Owners open the drum of a litter box along its seam, and a latch on each side keeps it shut: 100,000 a year. The drum's wall is 2.8 mm thick, curved to 249 mm radius round the drum and 500 mm along it. Above and below the seam the wall has a keyhole. Its outer edge is 10.85 mm from the seam; its inner edge is 8.6 mm from it over the front 7.6 mm, and 6.8 mm over the 8.3 mm behind. Litter moving inside pulls the seam apart with up to 50 N. The drum turns past a fixed wall, which leaves 6 mm outside the skin there. It must work by thumb, with wet hands, for years.

Clips that flex each time tire and break, so no leg here has to bend to open. Two hooked legs enter the wide ends of the keyholes, and the latch slides 8 mm forward until the hooks lie behind the narrow ends. The room between the legs widens slightly toward the front, so the slide itself draws the seam together.

Acetal is slippery, tough and untroubled by water. Each leg is 7 mm wide and 2 mm thick. With 50 N acting 1.4 mm below the cap, bending gives 50 × 1.4 × 6 / (7 × 2²) = 15 MPa, which is low for acetal.

The cap is 35 mm across, hollowed to fit the drum's skin, and only 3.4 mm proud. Two 0.5 mm pips drop into the keyholes when shut, and their 30 degree ramps let a push release them. Three grooves give the thumb grip. A mould slide from the front forms the space between the hooks.

The model, in CadQuery:

```python
"""Latch. A round cap whose two hooks tie the upper shell to the lower. A thumb slides it 8 mm to the rear, over its detent, and it lifts off; no leg has to bend.
It is built cap up: Z points out of the drum, Y to the rear and X across the seam; the origin lies on the skin at the seam, where the keyholes change width."""

from math import asin, cos, radians, sin, sqrt, tan
import cadquery as cq

DRUM_R = 256.5
CROWN_R, BLEND = 500, 13.5
SHELL = 2.8
LATCH_Y, LATCH_D, LATCH_H = -88, 35, 3.4
LEG_Z, LEG_W, LEG_T, LEG_HOOK, LATCH_SLIDE, PIP = 8.6, 7, 2, 1.6, 8, 0.5  # the latch's hooked legs, its travel and its detent
UP = (0, 0, 1)

LATCH_TILT = asin(-LATCH_Y / CROWN_R)
LATCH_AT = cq.Plane(
    origin=(CROWN_R - DRUM_R - CROWN_R * cos(LATCH_TILT), LATCH_Y, 0),
    xDir=UP,
    normal=(-cos(LATCH_TILT), -sin(LATCH_TILT), 0),
).location


def barrel():
    """All that lies within the drum's skin, under its crown."""
    r = DRUM_R - CROWN_R + CROWN_R * cos(radians(BLEND))
    y = CROWN_R * sin(radians(BLEND))
    return (
        cq.Workplane("XY")
        .moveTo(0, -y)
        .lineTo(r, -y)
        .threePointArc((DRUM_R, 0), (r, y))
        .lineTo(0, y)
        .close()
        .revolve(360, (0, 0, 0), (0, 1, 0))
    )


def latch_throat(front=-LATCH_D / 2 - 1):
    """The room between the latch's legs and over its hooks. It widens toward the front, so that sliding the latch shut draws the seam tight."""
    def section(y):
        grow = -0.012 * (y + 0.5)
        points = [(s * (LEG_Z + grow), y, z) for s, z in ((-1, grow), (1, grow), (1, -SHELL - 0.2 - 2 * grow), (-1, -SHELL - 0.2 - 2 * grow))]
        return cq.Wire.makePolygon([cq.Vector(*p) for p in points], close=True)
    return cq.Workplane(obj=cq.Solid.makeLoft([section(-0.4), section(front)], True))


catch, rim = -SHELL - 0.2, LATCH_D / 2
latch = (
    cq.Workplane("XZ")
    .moveTo(0, LATCH_H)
    .radiusArc((rim - 2.4, LATCH_H - 0.5), 230)
    .radiusArc((rim, 0.1), 2.8)
    .lineTo(rim, -1)
    .lineTo(0, -1)
    .close()
    .revolve(360, (0, 0, 0), (0, 1, 0))
    .cut(cq.Workplane(obj=barrel().val().moved(LATCH_AT.inverse)))
)

# Legs with their hooks
leg = (
    cq.Workplane("XZ", origin=(0, -0.5, 0))
    .polyline([
        (LEG_Z, 1),
        (LEG_Z, catch),
        (LEG_Z - LEG_HOOK, catch),
        (LEG_Z - LEG_HOOK + 0.2, catch - 2),
        (LEG_Z + LEG_T - 0.2, catch - 2),
        (LEG_Z + LEG_T, 1),
    ])
    .close()
    .extrude(LEG_W)
)
latch = latch.union(leg).union(leg.mirror("YZ")).cut(latch_throat())

# The detent: two pips that drop into the keyholes, with a 30 degree ramp
skin, end = -0.25, LATCH_SLIDE + 0.25
pip = (
    cq.Workplane("YZ", origin=(LEG_Z - 1, 0, 0))
    .polyline([
        (end - 3.6, 0.5),
        (end - 3, skin - PIP),
        (end - PIP * sqrt(3), skin - PIP),
        (end + 0.75 * sqrt(3), 0.5),
    ])
    .close()
    .extrude(2.6)
)
latch = latch.union(pip).union(pip.mirror("YZ"))

# Grooves for the thumb
grow = 2 * tan(radians(30))
groove = (
    cq.Workplane("XY", origin=(0, 0, LATCH_H - 0.6))
    .rect(16, 1.2)
    .workplane(offset=1)
    .rect(16 + grow, 1.2 + grow)
    .loft(ruled=True)
)
for y in (-4, 0, 4):
    latch = latch.cut(groove.translate((0, y, 0)))

result = latch
```
